- Job: takes the heat of a 270 W server processor and passes it to five heat pipes
- Below: the processor lid, 51.5 x 72.5 mm, with grease between. The plate must cover it fully and be flat within 0.1 mm in the finished heatsink
- Above: the pipes' flats, side by side, 41.3 mm wide in all and centred on the lid; they must be joined to the plate with little thermal resistance
- Around: a cast base with a seat 0.3 mm deep. The plate must stand at least 1 mm below the base, as the lowest face
- Room under the base: 60 x 84 mm
- Load: up to 1,300 N, spread over the lid
- 50,000 a year

The lid is 10 mm wider than the row of pipes, so heat from its edges has to travel sideways. That calls for copper. At 54 x 80 mm the plate overlaps the lid by 1.25 mm at each side and 3.75 at each end. With its 7 mm corner radius it still covers the lid's corners.

It is 1.5 mm thick: 0.3 sits in the base and 1.2 stands proud. With the heat spread evenly, 270 W over the lid's area costs only about 0.3 °C through that thickness.

A plain outline without holes can be blanked from strip. Nickel plating prepares it for soldering to pipes and base. Soldering can distort it, so I blank it with 0.3 mm of stock and fly-cut the lower face once the heatsink is joined. That face stays bare copper under the grease.

The part in CadQuery (millimetres):

```python
"""Contact plate."""

import cadquery as cq

PLATE_W = 54
PLATE_L = 80
PLATE_T = 1.5
PLATE_R = 7

result = (
    cq.Workplane("XY")
    .box(PLATE_W, PLATE_L, PLATE_T, centered=(True, True, False))
    .edges("|Z")
    .fillet(PLATE_R)
)
```
